- The grip of a wide drawer's handle: the length that the hand closes round.
- Datum: the left end piece's shoulder, a flat round face 10 in diameter. The right one faces it 306 mm away.
- From each shoulder a plug, 6.7 in diameter and 12 long, points towards the other. The bar is held on these two plugs.
- The handle's fixing posts stand 39 beyond each shoulder.
- The bar's axis is 28 from the drawer's face, and at least 20 must stay free for fingers.
- Worst load: a 150 N tug outwards at the middle.
- It should run on from the shoulders without a step, in the same dark metal finish.
- Indoors, touched daily.
- Three to a dresser, 9,000 a year.

Bending between the posts governs: 150 N over 384 mm gives 150 × 384/4 = 14,400 Nmm. A 10 × 1.5 steel tube has a section modulus of 74.6 mm³, so it sees 193 MPa, just over half the yield of S355. The same tube in 6060-T6 aluminium would be well past its yield, and stay bent.

The outside follows the 10 mm shoulders and leaves 23 for fingers. The 1.5 wall gives a 7 mm bore, which is 0.15 a side over the plugs: room for glue without a visible offset. A 1 mm wall would also be strong enough, but the tube would hang loose on them.

Solid rod would need a hole drilled in each end. Tube only has to be sawn square to 306, so that both ends close against the shoulders. It is then nickel plated to match them.

CAD program (FreeCAD, mm):

```python
"""Pull bar, along x. The origin is on its axis at mid-length; the left shoulder is at x = -153."""

import FreeCAD as App
import Part
from FreeCAD import Vector

BAR_D = 10
PULL_CENTRES = 384
PULL_STEP = 31
PULL_ELBOW = 8
BAR_WALL = 1.5


def bar_length(centres):
    return centres - 2 * (PULL_STEP + PULL_ELBOW)


centres = PULL_CENTRES

origin = Vector(0, 0, 0)
x_axis = Vector(1, 0, 0)
half_length = bar_length(centres) / 2

outer = Part.makeCylinder(BAR_D / 2, half_length, origin, x_axis)
bore = Part.makeCylinder(BAR_D / 2 - BAR_WALL, half_length, origin, x_axis)
half = outer.cut(bore)

result = half.fuse(half.mirror(origin, x_axis))
Part.show(result)
```
